Each wheel hub of a model loader has a planetary reduction. Its fixed outer gear also forms part of the hub's housing.

- Datum: the inboard face, on the hub's axis. The outboard neighbour's face is 11 mm away.
- An 18-tooth sun drives three 18-tooth planets: module 0.5, 20°, 7 mm wide, from 2 to 9 mm, with centres on a 9 mm radius.
- Both neighbours are aluminium with round pilots, 29.95 mm in diameter and 1.4 mm long, that enter the gear.
- Six M2 screws on a 16.5 mm radius pass through to clamp the stack.
- The wheel rim turns round it with a 56 mm bore.
- Worst torque on this gear: 9 N m.
- Greased inside, sand outside.
- 1,200 a year.

The tooth count follows from its neighbours: 18 + 2 × 18 = 54, a 27 mm pitch circle. With the ring fixed, the hub reduces 4:1.

The torque puts 9 / (3 × 0.0135) = 222 N on each planet's mesh, or about 140 MPa at the tooth root. 16MnCr5, case-hardened, carries that and resists wear. The blank is turned, and the internal teeth are cut on a gear shaper, because a hob cannot work inside so small a ring.

Recesses 30 mm wide and 1.5 mm deep at both ends take the pilots, so one part centres the whole hub and the faces close before the pilots bottom. They leave 8 mm of teeth, half a millimetre beyond the planets at each side. The teeth are 0.4 mm high inside the pitch circle instead of 0.5, so they reach less far below the planets' involutes.

The outside is 38 mm. Six 2.2 mm holes fit between it and the teeth, with about 1.3 mm of steel to the tooth roots and 0.4 mm to the recesses.

The part in CadQuery (millimetres):

```python
"""Ring gear."""

import math
import cadquery as cq

RING_W = 11
HUB_D = 37
HUB_SCREW_R = 16.5
HUB_MODULE = 0.5
RING_TEETH = 54
RING_SEAT = 1.5
RING_PILOT = 30


def gear_outline(module, count, phase=0, tip=1, root=1.25, backlash=0.05):
    """Involute teeth of 20 degrees; a tooth stands at phase pitches from the u axis."""
    pitch_r, pressure = module * count / 2, math.radians(20)
    base_r, root_r, tip_r = pitch_r * math.cos(pressure), pitch_r - root * module, pitch_r + tip * module

    def flank(r, tooth, way):
        roll = math.acos(min(base_r / r, 1))
        half = (math.pi * module / 2 - backlash) / (2 * pitch_r) + math.tan(pressure) - pressure - math.tan(roll) + roll
        angle = (tooth + phase) * 2 * math.pi / count + way * half
        return (r * math.cos(angle), r * math.sin(angle))

    sketch = cq.Workplane("XY").moveTo(*flank(root_r, 0, -1))
    for tooth in range(count):
        if tooth > 0:
            sketch = sketch.lineTo(*flank(root_r, tooth, -1))
        sketch = (
            sketch.threePointArc(flank(pitch_r, tooth, -1), flank(tip_r, tooth, -1))
            .lineTo(*flank(tip_r, tooth, 1))
            .threePointArc(flank(pitch_r, tooth, 1), flank(root_r, tooth, 1))
        )
    return sketch.close()


def ring_teeth():
    return gear_outline(HUB_MODULE, RING_TEETH, phase=0.5, tip=1.25, root=0.8, backlash=-0.05)


def make_ring_gear():
    pilot = cq.Workplane("XY").circle(RING_PILOT / 2).extrude(RING_SEAT)
    return (
        cq.Workplane("XY")
        .circle(HUB_D / 2 + 0.5)
        .extrude(RING_W)
        .cut(ring_teeth().extrude(RING_W))
        .cut(pilot)
        .cut(pilot.translate((0, 0, RING_W - RING_SEAT)))
        .faces(">Z")
        .workplane(origin=(0, 0, RING_W))
        .polarArray(HUB_SCREW_R, 30, 360, 6)
        .hole(2.2)
    )


result = make_ring_gear()
```
